- A hollow cast column holds servo amplifiers. Its lower rear corner is cut off at 60° to the floor, which leaves a sloping opening about 270 mm wide. This part closes it.
- Datum: on the sloping face's centreline, 1.7 mm down the slope from its lower edge, because the column's foot is milled off there; u runs up the slope.
- Casting's outside width on the slope: 312 mm at the bottom, 305 mm at u = 268, where its rim ends. Bottom corners are rounded.
- M5 threads in the side walls at u = 60 and 230, 145 mm either side of the centreline.
- A rear cover begins at u = 270.
- Exposed to shoes, mops and disinfectant; visible, cream like the column.
- Yearly need: 150.

Shoes and mops will hit this plate, so I choose 2 mm DC01 steel over plastic. It is laser cut flat and powder coated cream.

The outline follows the casting: 311 mm wide at the bottom and 305 mm at the top, so its edges lie just inside the column's skin and nothing stands out sideways to catch a mop. It runs from u = 4 to u = 268. That ends it at the casting's rim, 2 mm short of the rear cover, which can then come off by itself. The lower corners have a 26 mm radius to follow the column's rounded foot.

Four 5.5 mm holes match the threads in the side walls. The plate bears on those walls along its whole length, so it needs no folded edge.

The powder coat insulates the plate from the column, and a 230 V cable runs just behind it, so without an earth a chafed cable could make it live. An M5 weld stud therefore stands on its inner face, at u = 150 on the centreline, where the cable passes about 60 mm to one side. It is welded on before coating and capped, which keeps it free of paint. A 4 mm² wire joins it to the amplifiers' earth, and goes on before the plate is screwed down. The four earth screws on the amplifiers' rack are taken, so I ask the rack's designer for a fifth M5 thread, near its lower edge.

The model, in CadQuery:

```python
"""Heel plate."""

import cadquery as cq

CLEAR = {3: 3.4, 4: 4.5, 5: 5.5, 6: 6.6, 8: 9, 10: 11, 12: 13.5, 16: 17.5, 20: 22}  # ISO 273, medium
UPRIGHT_HALF = 157
RIM_HALF = UPRIGHT_HALF - 4.5
HEEL_LENGTH = 270
HEEL_SCREWS = [(x, y) for x in (60, 230) for y in (-145, 145)]
EARTH_STUD, HEEL_EARTH = (6.5, 1, 10), (150, 0)  # M5 weld stud, free of paint: flange, its height, thread; and its place

flange, height, length = EARTH_STUD

plate = (
    cq.Workplane("XY")
    .polyline([
        (4, -(UPRIGHT_HALF - 1.5)),
        (HEEL_LENGTH - 2, -RIM_HALF),
        (HEEL_LENGTH - 2, RIM_HALF),
        (4, UPRIGHT_HALF - 1.5),
    ])
    .close()
    .extrude(-2)
    .edges("|Z").edges("<X").fillet(26)
    .edges("|Z").edges(">X").fillet(2)
    .faces(">Z").workplane(origin=(0, 0, 0))
    .pushPoints(HEEL_SCREWS).hole(CLEAR[5])
    .pushPoints([HEEL_EARTH]).circle(flange / 2).extrude(height)
    .pushPoints([HEEL_EARTH]).circle(5 / 2).extrude(height + length)
)

result = plate
```
